Job: the free upright of a small gas-tight door, where the user pulls.

Datum is mid-height, the door's outer face and its free edge. The neighbours are:
- corner pieces, 20 mm square and 285 mm apart, each with a 17 mm square leg 18 mm long;
- the pane in its rubber, squeezed to 6 mm, mid-plane 4.5 mm behind the outer face, covered from 20 to 30 mm in from the free edge and mitred to the rails;
- a bow handle on the outer face, with feet 96 mm apart about the middle, 14 mm in from the free edge, tapped M4;
- for each foot, a screw from behind with a 7.6 mm head, through a metal sleeve 8 mm across and 18 mm long, which is sealed into the upright;
- a sponge seal on the back, 2.5 to 8.5 mm from the free edge.

The door's back closes to 2.7 mm from the chamber, so little may stand proud. The pull is up to 60 N. 300 a year.

A screw tightened across a hollow section would pull its two walls together, so the sleeve has to bear on the front wall alone. That decides the holes.

The bar is a 20 mm square extrusion in 6063-T6 with 1.5 mm walls, cut to 285 mm. It has one groove for the pane, 6 mm wide and 10 mm deep, with mitred lips. At each handle foot the front wall has a 4.5 mm hole, which passes the M4 screw but stops the sleeve. The back wall has an 8.2 mm hole, through which the sleeve goes in. This hole opens on the gas side of the seal, so sealant has to fill the 0.1 mm round the sleeve, or gas would pass through the bar and out at the front. The sleeve ends 0.5 mm below the back face, so the screw's head stands only about 1.7 mm proud and clears the 2.7 mm gap.

The larger hole starts 9.9 mm from the free edge, 1.4 mm clear of the seal. A 60 N pull at mid-height bends the stile to about 7 MPa.

CAD program (OpenSCAD, mm):

```openscad
// Outer stile, laid on its outer face (z = 0): its height runs along x from the middle, and y runs in from the free edge.

$fn = 96;

TUBE = 20;
WALL = 1.5;
LIP = 10;
GROOVE = 6;
EDGE_R = 1.5;
CHAMBER_H = 325;
HANDLE_PITCH = 96;
HANDLE_IN = 14;
PILLAR_HOLE = 8.2;
FREE_4 = 4.5;
eps = 0.01;

function pair(pitch, middle = 0) = [middle - pitch / 2, middle + pitch / 2];

// The length of the bar between two square corners.
function clear(span) = span - 2 * TUBE;

length = clear(CHAMBER_H);

// A bar's tube: the outer edge at the origin, the first flank along x.
module section() {
    difference() {
        hull() {
            translate([EDGE_R, EDGE_R]) circle(EDGE_R);
            polygon([[TUBE, 0], [TUBE, TUBE], [0, TUBE]]);
        }
        translate([WALL, WALL]) square(TUBE - 2 * WALL);
    }
}

// A lip of the groove between two square corners, rooted in the tube's wall.
module lip() {
    end = length / 2 - LIP;
    linear_extrude(WALL)
        polygon([
            [-length / 2, TUBE - WALL / 2], [length / 2, TUBE - WALL / 2],
            [length / 2, TUBE], [end, TUBE + LIP],
            [-end, TUBE + LIP], [-length / 2, TUBE]
        ]);
}

// At each handle foot, a hole through the front wall (z = 0) and a larger one through the back wall.
module handle_holes(middle) {
    for (x = pair(HANDLE_PITCH, middle)) {
        translate([x, HANDLE_IN, -eps])
            cylinder(d = FREE_4, h = WALL + 2 * eps);
        translate([x, HANDLE_IN, TUBE - WALL - eps])
            cylinder(d = PILLAR_HOLE, h = WALL + 2 * eps);
    }
}

difference() {
    union() {
        rotate([90, 0, 90])
            linear_extrude(length, center = true) section();
        for (z = [0, WALL + GROOVE])
            translate([0, 0, z]) lip();
    }
    handle_holes(0);
}
```
